- Chassis of a carriage that straddles a rail and carries its drive, a cross slide and a terminal box.
- Datum: top face, over the rail's centre line; y runs along the rail.
- Four roller yokes, 54 long and 32 high, centred 52 below the top at y -36 and 223. They bear outward, shims included, at x ±138.4, each on a 16 mm spigot 57 below the top. Up to 950 N each. They must stay level while being tightened.
- The rail is 210 wide. Rail, chain and the chain's screws stay 38 or more below the top between the yokes.
- A gearbox passes through at x -92 to -39, y 148 to 268. A sprocket, 181 in diameter and 8.7 thick, turns at x 0, its axis at y 208, 35 above the top.
- Slide wheels: M8 at x -18 and 121, y ±68.4.
- Box: M6 at x 50 and 100, y 151 and 287.
- Also on top: sprocket guard, M5 at x -30, y 117, 138, 278 and 299, with 8 mm dowels at x -18.5, y 136 and 280; cross slide's screw block, M6 at x -128, y ±24; rating plate, M3 at x -127, y 191 and 241.
- Underneath: gearbox cradle, M6 at x -91, y 134 and 282; sprocket shroud, M4 at x ±16, y 163 and 253; skid pads under the legs, M4 at x ±139, y -64, -8, 195 and 251.
- On the legs, 67 below the top: keeper bar inside the -x leg, M5 at y 23 and 173; buffer bar inside the +x leg, M5 at y 75 and 161; a buffer in each far end, M4 at x ±122.
- Limit sensors, M12 x 1: through the +x leg at y 20, 65 below the top, and through the plate at x 118, y 292. Eye bolt: M8 in the -x side at y 95, 12.5 below the top.
- Chips, knocks; 25 a year.

All four roller seats have to agree with each other and with the slide's wheels, so I make plate and legs in one piece. Bolted legs would add two joints to that chain. At 25 a year it is milled from 6061: top first, then the channel between the legs, then both sides, and last the legs' far ends for the two buffer threads.

The plate is 288 x 428 and 25 thick, which takes M8 threads 16 deep for the wheels. The legs are 32 thick and reach 75 below the top. Pockets 66 long take the yokes. Each pocket's ceiling lies 0.1 above its yoke and keeps it level, and a 5.6 wall behind holds the spigot. Between the pockets the legs are thinned to 18 from outside.

The gearbox has 3 mm of air on each side in its window and 1.5 at the corners, and the sprocket runs in a slot 16 wide. Top edges are rounded by 2, and three shallow ticks serve the cross slide as a scale.

CAD program (build123d, mm):

```python
"""Base."""

import math
from build123d import *

X, Y, Z = Vector(1, 0, 0), Vector(0, 1, 0), Vector(0, 0, 1)
SIDES = (-1, 1)
UP = (Align.CENTER, Align.CENTER, Align.MIN)
CUT = Mode.SUBTRACT
PITCH = {3: 0.5, 4: 0.7, 5: 0.8, 6: 1, 8: 1.25, 10: 1.5, 16: 2}
CLEARANCE = {3: 3.4, 4: 4.5, 5: 5.5, 6: 6.6, 8: 9, 10: 11}
COUNTERBORE = {4: 8, 5: 9.5, 6: 11, 8: 14}
LEAD_IN = 0.5  # at seats
EDGE_R = 2
TIGHT = -0.02
DOWEL_D = 8


def spots(way, points):
    """Places on a joint face whose z points the way that the screw heads face."""
    return [Location(Plane(p, z_dir=way)) for p in points]


def facing(origin, way, across):
    return Location(Plane(origin, x_dir=across, z_dir=way))


RAIL_Z = 122.5
RAIL_HALF = 105
RAIL_BODY = 88.9
EDGE_Z = 10.5
PLATE_HOLES = 25
PLATE_SCREWS = spots(Z, [(s * PLATE_HOLES, 0, 0) for s in SIDES])
CAR_Z = 185
BASE_HALF, BASE_NEAR, BASE_FAR, BASE_T, BASE_R = 144, -107, 321, 25, 12
SKIRT_X, SKIRT_FAR, SKIRT_H = 112, 270, 75
RECESS_X, RECESS_Y, RECESS_TOP = 130, (-2, 186), -35
ROLLER_R = 12.7
ROLLER_PRELOAD = 0.04  # the shims press the rollers onto the rail
ROLLER_X = RAIL_HALF + ROLLER_R - ROLLER_PRELOAD
ROLLER_Y = (-36, 223)
ROLLER_Z = RAIL_Z + EDGE_Z - CAR_Z
YOKE_BACK = 20.3
YOKE_H = 32
YOKE_SHIM = 0.46
YOKE_SEAT = ROLLER_X + YOKE_BACK + YOKE_SHIM
YOKE_POCKET = 66
YOKE_POCKET_R = 18
TRUNNION_D = 16
TRUNNION_DROP = 5
YOKE_CEILING = ROLLER_Z + YOKE_H / 2 + 0.1  # keeps the yoke level while its screw is tightened
TRUNNIONS = [p for s in SIDES for p in spots(s * X, [(s * BASE_HALF, y, ROLLER_Z - TRUNNION_DROP) for y in ROLLER_Y])]
PAD_W = 14
PAD_HOLES = (2, 28)
PADS = [Pos(s * (BASE_HALF - PAD_W / 2), y, -SKIRT_H) * Rot(0, 0, 90 - 90 * s) for s in SIDES for y in ROLLER_Y]
PAD_SCREWS = spots(-Z, [(PAD_HOLES[0], s * PAD_HOLES[1], 0) for s in SIDES])
KEEPER_L = 170
BUFFER_BAR_L = 130
KEEPER_TO = 183
KEEPER_Z = -67
KEEPER = Pos(-SKIRT_X, KEEPER_TO - KEEPER_L / 2, KEEPER_Z) * Rot(0, 0, 180)
BUFFER_BAR = Pos(SKIRT_X, KEEPER_TO - BUFFER_BAR_L / 2, KEEPER_Z)
KEEPER_SCREWS, BUFFER_BAR_SCREWS = (spots(X, [(0, s * y, 0) for s in SIDES]) for y in (75, 43))
SKIRT_SCREWS = [KEEPER * p for p in KEEPER_SCREWS] + [BUFFER_BAR * p for p in BUFFER_BAR_SCREWS]
BUFFER_THREAD = 12
FAR_BUFFERS = spots(Y, [(s * 122, SKIRT_FAR, KEEPER_Z) for s in SIDES])
SENSOR_D = 12
SENSOR_X, SENSOR_Y = 118, (20, 292)
SENSOR_SEATS = [facing((RECESS_X, SENSOR_Y[0], KEEPER_Z + 2), X, Y), facing((SENSOR_X, SENSOR_Y[1], -BASE_T), -Z, Y)]
EYE = facing((-BASE_HALF, 95, -BASE_T / 2), -X, Y)
BASE_PLATE = Pos(-127, 216, 0) * Rot(0, 0, 90)
TICK_W, TICK_DEEP, TICK_Y, TICK_LONG, TICK_SHORT = 2.2, 0.4, -42, 60, 25
DRIVE_Y, DRIVE_Z = 208, 35
DRIVE = facing((0, DRIVE_Y, DRIVE_Z), X, Y)
GEAR_FROM = -92
GEAR_TO = -39
GEAR_HALF = 60
CRADLE_SCREWS = spots(Y, [(s * 74, -GEAR_HALF, -91) for s in SIDES])
GUARD_IN = 92
GUARD_BACK = -25
GUARD_SCREWS = spots(Y, [(s * x, -DRIVE_Z, GUARD_BACK - 5) for s in SIDES for x in (70, 91)])
GUARD_DOWELS = spots(-Y, [(s * 72, -DRIVE_Z, -18.5) for s in SIDES])
SHROUD = Pos(0, DRIVE_Y, -BASE_T)  # closes the gap between base and chain round the sprocket
SHROUD_SCREWS = spots(-Z, [(a * 16, b * 45, 0) for a in SIDES for b in SIDES])
WHEEL_R = 19.05
TRACK_W = 19.05
CROSS_FROM = -84
CROSS_HALF = 106.5
CROSS_RANGE = 24
WINDOW_R = 6.5
CROSS_WHEELS = [Pos(x, s * (CROSS_HALF - TRACK_W - WHEEL_R), 0) for s in SIDES for x in (-18, 121)]
BLOCK_L = 32
BLOCK_X = BLOCK_L / 2 - BASE_HALF
BLOCK_SCREWS = spots(Z, [(BLOCK_X, s * 24, 0) for s in SIDES])
BOX = Pos(26, 219, 0)
BOX_FEET = spots(-Z, [(x, s * 68, 0) for x in (24, 74) for s in SIDES])


def rod(d, z0, z1, places=(Location(),), mode=Mode.ADD):
    with Locations(*[p * Pos(0, 0, min(z0, z1)) for p in places]):
        Cylinder(d / 2, abs(z1 - z0), align=UP, mode=mode)


def hole(d, z0, z1, places=(Location(),)):
    rod(d, z0, z1, places, CUT)


def spun(outline, places=(Location(),), mode=Mode.ADD):
    """An outline of (radius, z) revolved about z."""
    with BuildPart(mode=Mode.PRIVATE) as body:
        with BuildSketch(Plane.XZ):
            Polygon(*outline, align=None)
        revolve(axis=Axis.Z)
    with Locations(*places):
        add(body.part, mode=mode)


def drilled(d, deep):
    return [(d / 2, -deep), (0, -deep - 0.3 * d)]


def tapped(places, d, deep):
    """Blind threads under a joint face; the drill goes two pitches further."""
    spun([(0, 0), (d / 2, 0), (d / 2, -deep), ((d - PITCH[d]) / 2, -deep), *drilled(d - PITCH[d], deep + 2 * PITCH[d])], places, CUT)


def clear(places, d, grip, sunk=0):
    """Clearance holes over a joint face, with a counterbore from the grip on."""
    hole(CLEARANCE[d], 0, grip, places)
    if sunk:
        hole(COUNTERBORE[d], grip, grip + sunk, places)


def seat(d, mouth, floor, places=(Location(),)):
    """A bore with a lead-in at its mouth."""
    inward = math.copysign(LEAD_IN, floor - mouth)
    spun([(0, mouth), (d / 2 + LEAD_IN, mouth), (d / 2, mouth + inward), (d / 2, floor), (0, floor)], places, CUT)


def slab(plane, x0, x1, y0, y1, r, z0, z1, mode=Mode.ADD):
    """A rectangle with round corners on a plane, from z0 to z1 along its normal."""
    with BuildSketch(plane.offset(min(z0, z1))) as outline:
        with Locations(((x0 + x1) / 2, (y0 + y1) / 2)):
            RectangleRounded(abs(x1 - x0), abs(y1 - y0), r)
    extrude(outline.sketch, amount=abs(z1 - z0), dir=plane.z_dir, mode=mode)


def prism(plane, corners, z0, z1, r=0, mode=Mode.ADD):
    """A polygon on a plane; a corner's third number is its own radius."""
    with BuildSketch(mode=Mode.PRIVATE) as outline:
        Polygon(*[c[:2] for c in corners], align=None)
        for corner in corners:
            if radius := (corner[2] if len(corner) > 2 else r):
                fillet(outline.vertices().sort_by_distance(corner[:2])[0], radius)
    extrude(plane.offset(min(z0, z1)) * outline.sketch, amount=abs(z1 - z0), dir=plane.z_dir, mode=mode)


def soften(body, z, r, keep=lambda edge: True):
    """Rounds the outline of the face at z."""
    face = body.faces().filter_by(Plane.XY).filter_by_position(Axis.Z, z - 0.01, z + 0.01).sort_by(SortBy.AREA)[-1]
    fillet(face.outer_wire().edges().filter_by(keep), r)


def within(frame, places):
    return [frame * p for p in places]


def across(frames, places):
    return [frame * p for frame in frames for p in places]


rounded = True

with BuildPart() as base:
    slab(Plane.XY, -BASE_HALF, BASE_HALF, BASE_NEAR, BASE_FAR, BASE_R, -BASE_T, 0)
    if rounded:
        soften(base, 0, EDGE_R)
    for s in SIDES:
        prism(Plane.XY, [(s * SKIRT_X, BASE_NEAR, 5), (s * BASE_HALF, BASE_NEAR, BASE_R), (s * BASE_HALF, SKIRT_FAR, 0), (s * SKIRT_X, SKIRT_FAR, 0)], -SKIRT_H, -BASE_T)
        slab(Plane.YZ, *RECESS_Y, -2 * SKIRT_H, RECESS_TOP, 5, s * RECESS_X, s * BASE_HALF, CUT)
        for y in ROLLER_Y:  # pockets for the roller yokes
            slab(Plane.XY, s * RAIL_BODY, s * YOKE_SEAT, y - YOKE_POCKET / 2, y + YOKE_POCKET / 2, YOKE_POCKET_R, -SKIRT_H, YOKE_CEILING, CUT)
    seat(TRUNNION_D, 0, YOKE_SEAT - BASE_HALF, TRUNNIONS)
    slab(Plane.XY, GEAR_FROM - 3, GEAR_TO + 3, DRIVE_Y - GEAR_HALF - 3, DRIVE_Y + GEAR_HALF + 3, WINDOW_R, -BASE_T, 0, CUT)
    slab(Plane.XY, -8, 8, DRIVE_Y - GUARD_IN, DRIVE_Y + GUARD_IN, WINDOW_R, -BASE_T, 0, CUT)  # the sprocket's slot
    clear(within(DRIVE, CRADLE_SCREWS) + within(BOX, BOX_FEET), 6, BASE_T)
    tapped(within(DRIVE, GUARD_SCREWS), 5, 11)
    hole(DOWEL_D + TIGHT, 0, BASE_T, within(DRIVE, GUARD_DOWELS))
    clear(SKIRT_SCREWS, 5, RECESS_X - SKIRT_X)
    hole(SENSOR_D, SKIRT_X - RECESS_X, 0, SENSOR_SEATS[:1])
    hole(SENSOR_D, -BASE_T, 0, SENSOR_SEATS[1:])
    hole(SENSOR_D + 2, -BASE_T, 3 - BASE_T, SENSOR_SEATS[1:])  # takes the grommet under the box
    tapped(FAR_BUFFERS, 4, BUFFER_THREAD)
    tapped(CROSS_WHEELS + [EYE], 8, 16)
    tapped(BLOCK_SCREWS, 6, 15)
    tapped(across(PADS, PAD_SCREWS) + within(SHROUD, SHROUD_SCREWS), 4, 11)
    tapped(within(BASE_PLATE, PLATE_SCREWS), 3, 7)
    for x, length in ((-CROSS_RANGE, TICK_SHORT / 2), (0, TICK_LONG), (CROSS_RANGE, TICK_SHORT)):  # scale of the cross slide
        slab(Plane.XY, CROSS_FROM + x - TICK_W / 2, CROSS_FROM + x + TICK_W / 2, TICK_Y, TICK_Y + length, 1, -TICK_DEEP, 0, CUT)

result = base.part
```
